Cross members tie the two side plates of a portable cable reel together and carry its castors. Four are used, in two pairs, and one design should serve all four places.

- Side plates: inner faces 212 apart, each with a 5.5 hole for an M5 screw into the member's end.
- Castor plates lie against the underside, 10 below those holes. Their M5 screws sit 50 and 98 from the middle, on both sides.
- The members of a pair stand 48 apart, to suit the castors' holes.
- One member also holds a splash shield on its side, at 60 left and 75 right of the middle. Another holds a guard on top, 60 from the middle on both sides, and an M5 eye on its side, in the middle.
- Reel with cable: up to 16 kg, rolled over kerbs, used in rain.
- 600 a year.

The four places want screws on different faces and at different distances. Drilled bars would become several part numbers. A stock 20 x 20 profile in 6063 has a 6 mm slot on every side, so castors, shield, guard and eye all hold by slot nuts wherever they are needed. It also lets the castors shift a little to meet their holes.

The 20 mm height puts the end hole 10 above the castor plate, as the side plates ask. The profile is sawn to 212. Its 4.2 core hole is already the right size for an M5 thread, so each end is only tapped, 14 deep. That length is the one size the shop has to hold, because all four bars set the plates parallel.

Aluminium needs no paint in the rain.

CAD program (CadQuery, mm):

```python
"""Base bar."""

import cadquery as cq

REEL_X = 106
BAR = 20
SLOT_LIP = 1.8


def bar_section():
    """20 x 20 profile with four slots 6 wide; its corners as (x, y)."""
    h = BAR / 2
    side = [(h, -h + 1), (h, -3.1), (h - SLOT_LIP, -3.1), (h - SLOT_LIP, -5.5), (6.6, -5.5), (3.9, -2.8), (3.9, 2.8), (6.6, 5.5), (h - SLOT_LIP, 5.5), (h - SLOT_LIP, 3.1), (h, 3.1), (h, h - 1)]
    return [(x * c - y * s, x * s + y * c) for c, s in ((1, 0), (0, 1), (-1, 0), (0, -1)) for x, y in side]


bar = (
    cq.Workplane("XY")
    .polyline(bar_section()).close()
    .circle(4.2 / 2)
    .extrude(REEL_X, both=True)
)

# a tapped hole is drawn at its major diameter
for end in ("<Z", ">Z"):
    bar = bar.faces(end).workplane(origin=(0, 0, 0)).hole(5, 14)

result = bar
```
